This is the insulating body of a 15 A panel toggle switch, 500,000 a year. Heights are from its underside and positions from its centre. A 0.6 mm cover lies on its rim at 15.6 mm, and a U-shaped bracket, 14.5 mm wide inside, clamps it by four legs, 3.0 mm wide, that reach about 1.5 mm under it at 6.3 mm to each side and bear at 2.3 mm. Two terminals with feet 4.7 mm wide seat at 0.7 mm (centre) and 2.3 mm (9.4 mm towards one end); 3.0 mm rivet bodies, 1.8 mm long, join them to a live post, 5.4 x 10.3 mm, and to a contact head at 4.1 mm. A rocking blade, up to 10.7 mm wide, sweeps 12 mm out from the centre; its tail must land at 5.5 mm, 6.7 mm out on the side away from the contact. Hot contacts, 88 N pulls and 96 N pushes on the terminals must not loosen anything.

The body sits beside a hot contact under a permanent clamp, so I choose compression-moulded phenolic, which does not soften. It is brittle, so there are no snaps, and everything is open along the pull, with 0.5° draft except in the rivet holes.

The outside is 28.6 x 14.2 mm, leaving 0.15 mm a side inside the bracket. Walls are 1.5 mm at the rim. The floor is 4.1 mm thick but is cut back at each rivet, leaving the 1.8 mm that the rivet bodies span. Their holes are 3.2 mm.

A well, 0.15 mm larger all round than the post, keeps it from turning. Channels 4.9 mm wide do the same for the terminals' feet. Grooves 3.3 mm wide take the legs, with a 0.2 mm radius on the ledges that they fold round. A small raised rest, 3 x 2 mm, catches the blade's tail at 5.5 mm. The upright corners are bevelled.

The model, in CadQuery:

```python
"""Base."""

import math

import cadquery as cq

BASE_L, BASE_W, BASE_H = 28.6, 14.2, 15.6
BEVEL, BEVEL_R, DRAFT = 2.7, 1.0, 0.5
CHANNEL_W, MID_SEAT, END_SEAT, GROOVE_W = 4.9, 0.7, 2.3, 3.3
WALL, INNER_BEVEL, FLOOR, LEDGE_R = 1.5, 1.8, 4.1, 0.2
WELL_Z, WELL_PLAY, REST_L, REST_W = 2.5, 0.3, 3.0, 2.0
LEG_X = 6.3
TERMINAL_H = 11.0
CONTACT_X, TILT = 9.4, 18  # the blade tilts so many degrees to each side
BLADE_T = 0.8
BLADE_KINK = 3.6
BLADE_TAIL = 3.8
SINK = 1.2  # of the blade's upper face below its rocking axis
FULCRUM_L = 5.4
FULCRUM_W = 10.3
BODY_HOLE_D = 3.2
HEAD_H = 0.7
BASE_Z = TERMINAL_H - MID_SEAT
CONTACT_Z = BASE_Z + FLOOR + 2 * HEAD_H  # underside of the blade's low end; this and BASE_Z are heights above the centre terminal's tip
KINK_X = (
    BLADE_KINK * math.cos(math.radians(TILT))
    - (SINK + BLADE_T / 2) * math.sin(math.radians(TILT))
)  # from the rocking axis to the corner of that end


def bevelled(length, width, bevel, radius):
    """A rectangle with bevelled, rounded corners."""
    return (
        cq.Sketch()
        .rect(length, width)
        .vertices()
        .chamfer(bevel)
        .reset()
        .vertices()
        .fillet(radius)
        .reset()
    )


base = (
    cq.Workplane("XY", origin=(0, 0, BASE_H))
    .placeSketch(bevelled(BASE_L, BASE_W, BEVEL, BEVEL_R))
    .extrude(-BASE_H, taper=DRAFT)
)
cavity = (
    cq.Workplane("XY", origin=(0, 0, BASE_H))
    .placeSketch(bevelled(BASE_L - 2 * WALL, BASE_W - 2 * WALL, INNER_BEVEL, BEVEL_R))
    .extrude(FLOOR - BASE_H, taper=DRAFT)
)
base = base.cut(cavity)

# Well that keys the fulcrum
well = (
    cq.Workplane("XY", origin=(0, 0, WELL_Z))
    .rect(FULCRUM_L + WELL_PLAY, FULCRUM_W + WELL_PLAY)
    .extrude(FLOOR - WELL_Z, taper=-DRAFT)
)
base = base.cut(well)

# Rest that the blade's tail lands on when off
rest = (
    cq.Workplane("XY", origin=(KINK_X + BLADE_TAIL, 0, FLOOR))
    .placeSketch(cq.Sketch().rect(REST_L, REST_W).vertices().fillet(REST_W / 4).reset())
    .extrude(CONTACT_Z - BASE_Z - FLOOR, taper=DRAFT)
)
base = base.union(rest)

# Channel that keys the centre terminal
channel = (
    cq.Workplane("XY", origin=(0, 0, MID_SEAT))
    .rect(CHANNEL_W, BASE_W)
    .extrude(-MID_SEAT, taper=-DRAFT)
)
base = base.cut(channel)

# Grooves for the bracket's legs, and a terminal's channel at each end
grooves = (
    cq.Workplane("XY", origin=(0, 0, END_SEAT))
    .pushPoints([(-LEG_X, 0), (LEG_X, 0)])
    .rect(GROOVE_W, BASE_W)
    .extrude(-END_SEAT, taper=-DRAFT)
)
end_channels = (
    cq.Workplane("XY", origin=(0, 0, END_SEAT))
    .pushPoints([(-BASE_L / 2, 0), (BASE_L / 2, 0)])
    .rect(BASE_L - 2 * LEG_X, CHANNEL_W)
    .extrude(-END_SEAT, taper=-DRAFT)
)
base = base.cut(grooves).cut(end_channels)
base = (
    base.edges("|X")
    .filter(lambda e: abs(e.Center().z - END_SEAT) < 0.01 and abs(e.Center().y) > CHANNEL_W)
    .fillet(LEDGE_R)
)

holes = (
    cq.Workplane("XY")
    .pushPoints([(0, 0), (-CONTACT_X, 0)])
    .circle(BODY_HOLE_D / 2)
    .extrude(BASE_H, both=True)
)
result = base.cut(holes)
```
